- Passes an exoskeleton's elbow torque, 22.5 N m at peak and in both senses, from a torque sensor into the forearm's nylon hub.
- Datum: the sensor's flat face, 44 mm across, on the elbow axis. On a 26 mm circle it has four M4 threads at 0, 90, 180 and 270° and two 4 mm dowel holes at 135 and 315°, counted anticlockwise, looking onto the face, from the line that runs across the hub toward a rod. Its centre is open, 6.5 mm wide.
- The hub is 61 mm long and has 20 mm of depth beyond the sensor's face. Two 12 mm rods run lengthwise through it, 27.5 mm either side of the axis, 9 mm beyond that face.
- The nylon should see no more than about 5 MPa.
- Five a year.

Screws straight into nylon would creep loose, so a metal block takes the sensor's fastenings and spreads the torque over its flanks. Between the rods there is room for 36 mm of width, which leaves about 3 mm of nylon on each side. Along the hub I use 50 mm, and 11 mm of depth.

Counting the straight part of the four flanks, each loaded over half its length, the nylon sees about 22.5 N m / (2 x 11 x (20 x 10 + 13 x 6.5) mm³) = 3.6 MPa. The corners have a 5 mm radius, so they do not notch the pocket. The block is bonded in.

Two dowels carry the torque into the sensor: 22.5 N m / 26 mm = 865 N on each, or 69 MPa of shear. Their holes are reamed for a press fit, while the four screw holes are 4.3 mm and only clamp. An 8 mm hole continues the sensor's open centre. In 7075-T6, outline and holes are milled from the face that lies on the sensor, so they are square to it.

The model, in CadQuery:

```python
"""Hub core."""

import math
import cadquery as cq

TIGHT = 0.02


def polar(radius, angle, centre=(0, 0)):
    return (centre[0] + radius * math.cos(math.radians(angle)), centre[1] + radius * math.sin(math.radians(angle)))


LEAD_IN = 0.3
HUB_PCD = 26
HUB_SCREWS = [polar(HUB_PCD / 2, a) for a in range(0, 360, 90)]
SENSOR_DOWELS = [polar(HUB_PCD / 2, a) for a in (135, 315)]
SENSOR_DOWEL = (4, 12)
HUB_CORE = (36, 50, 11)
HUB_CORE_R = 5
HUB_SLEEVE = (4.3, 6, 6)

core = (
    cq.Workplane("XY")
    .box(*HUB_CORE, centered=(True, True, False))
    .edges("|Z")
    .fillet(HUB_CORE_R)
    .faces(">Z")
    .edges()
    .chamfer(LEAD_IN)
    .faces(">Z")
    .workplane(origin=(0, 0, 0))
    .pushPoints(HUB_SCREWS)
    .hole(HUB_SLEEVE[0])
    .pushPoints([(0, 0)])
    .hole(8)
    .pushPoints(SENSOR_DOWELS)
    .hole(SENSOR_DOWEL[0] - TIGHT)
)

result = core
```
